Eight tube holders circle in a benchtop centrifuge at up to 4000 rpm, and this part carries them; the whole machine may cost 140 euros, and 4,000 are built a year. Measured from the hub's shoulder on the rotor axis, the hub offers an 11.96 mm spigot 18 mm long, a 3 mm cross pin 18 mm long at 8.6 mm, and an M8 thread from 21 mm up for a disc spring and thumb nut; the holders, 20.8 mm thick under 25 mm collars, lean 38° with their bottoms outward, and the collars' undersides cross the holder axes at 42.5 mm radius and 27.5 mm height. Each place pulls outward with 0.033 x 419² x 0.07 = 405 N, a 57 mm motor reaches up to 12 mm below the shoulder, the fixed bowl is 212 mm wide inside, and the part is wiped with 70 % ethanol.

The price rules out milling a rotor from aluminium. One tool makes cone, facets and ribs in a shot of PA6-GF30, and only the bore is machined: a drill opens the 2 mm skin left at its top, and a reamer takes it to 12 mm.

The motor needs the space in the middle, so the rotor is a hollow cone with 3 mm walls. Eight facets lie square to the holders, each with a 21.1 mm hole, and the skirt runs parallel to the holders, which lean on it at speed. The places pull the skirt with 8 x 405 / 2π = 516 N over 3 x 68 mm, or 2.5 N/mm². Its own spin adds 1,360 x (419 x 0.096)² = 2.2 N/mm². Each holder presses along a line, which also bends the skirt: taken as a plain ring of 74 mm mean radius with eight pulls, by 0.066 x 405 x 74 = 1,980 N mm on 68 x 3² / 6 = 102 mm³, or 19 N/mm². Together that is 24 N/mm², about a quarter of the 100 N/mm² or so at which moist PA6-GF30 breaks.

Eight ribs between the places, 1.5 mm thick at the skirt's hem, tie the boss to facets and skirt, so the rotor does not rock on its boss. A slot 3.6 to 4 mm wide and 10.5 mm deep drops over the pin. The brim is 194 mm across, 9 mm off the bowl at rest.

The part in FreeCAD (millimetres):

```python
"""Rotor. Heights are above the bench: the hub's shoulder is at z = 103. The sleeves are the tube holders."""

import math

import FreeCAD as App
import Part
from FreeCAD import Vector

RIM_Z = 156
PLATE_T = 2
PLATE_Z = 17
PLATE_TOP = PLATE_Z + PLATE_T
MOUNT_RISE = 10
MOTOR_H = 50
SWAY_Z = PLATE_TOP + 2 * MOUNT_RISE
MOTOR_Z = SWAY_Z + PLATE_T
HUB_Z = MOTOR_Z + MOTOR_H + 3
HUB_COLLAR = 9
DRIVE_PIN_D = 3
PLACES, LEAN, SEAT_R, SEAT_Z = 8, 38, 42.5, 130.5
ROTOR_T, ROTOR_R, SKIRT_OFFSET, ROTOR_FLOOR_Z = 3, 97, 14.2, 116.5
HEM_Z, BRIM_T, HOLE_D, NOTCH_R = 85.5, 3.5, 21.1, 70
BOSS_BOTTOM, BOSS_TOP, BOSS_R, BOSS_HOLE = HUB_Z + HUB_COLLAR, 124, 9.3, 12
RIB_T, RIB_Z, RIB_KNEE_R, RIB_END_R = 1.5, BOSS_BOTTOM + 1, 40, 92  # ribs between the places keep the rotor from rocking on its boss

X, Y, Z = Vector(1, 0, 0), Vector(0, 1, 0), Vector(0, 0, 1)

SEATS = [
    App.Placement(Vector(0, 0, 0), App.Rotation(Z, 360 / PLACES * i + 90))
    * App.Placement(Vector(SEAT_R, 0, SEAT_Z), App.Rotation(Y, -LEAN))
    for i in range(PLACES)
]


def block(width, y0, y1, z0, z1, draft=1):
    """A box that narrows by its draft from z0 toward z1."""
    wires = []
    for z in (z0, z1):
        inset = abs(z - z0) * math.tan(math.radians(draft))
        x, a, b = width / 2 - inset, y0 + inset, y1 - inset
        wires.append(Part.makePolygon([Vector(-x, a, z), Vector(x, a, z), Vector(x, b, z), Vector(-x, b, z), Vector(-x, a, z)]))
    return Part.makeLoft(wires, True, True)


def skirt(inset):
    """The rotor's cone, parallel to the sleeves."""
    lean = math.radians(LEAN)
    r = SEAT_R + (SKIRT_OFFSET - inset) * math.cos(lean)
    z = SEAT_Z + (SKIRT_OFFSET - inset) * math.sin(lean)
    apex = z + r / math.tan(lean)
    return Part.makeCone((apex - HEM_Z) * math.tan(lean), 0, apex - HEM_Z, Vector(0, 0, HEM_Z))


def recess(sink):
    """The eight facets on which the sleeves hang, sunk by so much."""
    lean = math.radians(LEAN)
    floor = ROTOR_FLOOR_Z - sink
    wires = []
    for z in (floor, 220):
        flat_r = SEAT_R + (z - SEAT_Z) / math.tan(lean) + sink / math.sin(lean)
        corner_r = flat_r / math.cos(math.pi / PLACES)
        angles = [2 * math.pi / PLACES * (i + 0.5) for i in range(PLACES)]
        points = [Vector(corner_r * math.cos(a), corner_r * math.sin(a), z) for a in angles]
        wires.append(Part.makePolygon(points + points[:1]))
    return Part.makeLoft(wires, True, True)


def rotor_rib():
    """A web under floor and facets, from the boss to the skirt's hem."""
    rib = block(RIB_T, BOSS_R - 1, ROTOR_R, HEM_Z, RIM_Z, -0.5)
    rib = rib.common(skirt(ROTOR_T / 2).cut(recess(ROTOR_T / 2)))
    return rib.cut(Part.makeCone(RIB_END_R, RIB_KNEE_R, RIB_Z - HEM_Z, Vector(0, 0, HEM_Z)))


reamed = True

# under spin the sleeves lie against the skirt
rotor = skirt(0).cut(recess(0)).removeSplitter()
rim = [e for e in rotor.Edges if SEAT_Z + 3 < e.CenterOfMass.z < RIM_Z]
rotor = rotor.makeFillet(1, rim)

brim = Part.makeCone(ROTOR_R, ROTOR_R - BRIM_T * math.tan(math.radians(5)), BRIM_T, Vector(0, 0, HEM_Z))
rotor = rotor.fuse(brim).removeSplitter()

# two shallow notches
for x in (-NOTCH_R, NOTCH_R):
    notch = Part.makeBox(4.5, 1.6, RIM_Z - HEM_Z, Vector(x - 2.25, -0.8, HEM_Z))
    rotor = rotor.cut(notch.cut(skirt(0.5)))

rotor = rotor.cut(skirt(ROTOR_T).cut(recess(ROTOR_T)))

for seat in SEATS:
    hole = Part.makeCylinder(HOLE_D / 2, ROTOR_T + 2, Vector(0, 0, -ROTOR_T - 1))
    rotor = rotor.cut(hole.transformed(seat.toMatrix()))

boss_waist = ROTOR_FLOOR_Z - 1
boss = Part.makeCone(BOSS_R, BOSS_R + 0.2, boss_waist - BOSS_BOTTOM, Vector(0, 0, BOSS_BOTTOM))
boss = boss.fuse(Part.makeCone(BOSS_R + 0.2, BOSS_R - 0.3, BOSS_TOP - boss_waist, Vector(0, 0, boss_waist))).removeSplitter()
rotor = rotor.fuse(boss).removeSplitter()

rib = rotor_rib()
ribs = [rib.rotated(Vector(0, 0, 0), Z, 360 / PLACES * (i + 0.5)) for i in range(PLACES)]
rotor = rotor.fuse(ribs).removeSplitter()

core_r = (BOSS_HOLE - 1.2) / 2
rotor = rotor.cut(Part.makeCone(core_r, core_r + 20 * math.tan(math.radians(1)), 20, Vector(0, 0, BOSS_TOP - 2), Vector(0, 0, -1)))
if reamed:
    rotor = rotor.cut(Part.makeCylinder(BOSS_HOLE / 2, RIM_Z - HEM_Z, Vector(0, 0, HEM_Z)))

rotor = rotor.cut(block(DRIVE_PIN_D + 0.6, -13, 13, ROTOR_FLOOR_Z - ROTOR_T, BOSS_BOTTOM - 1, -1))  # drive slot

result = rotor.removeSplitter()
Part.show(result)
```
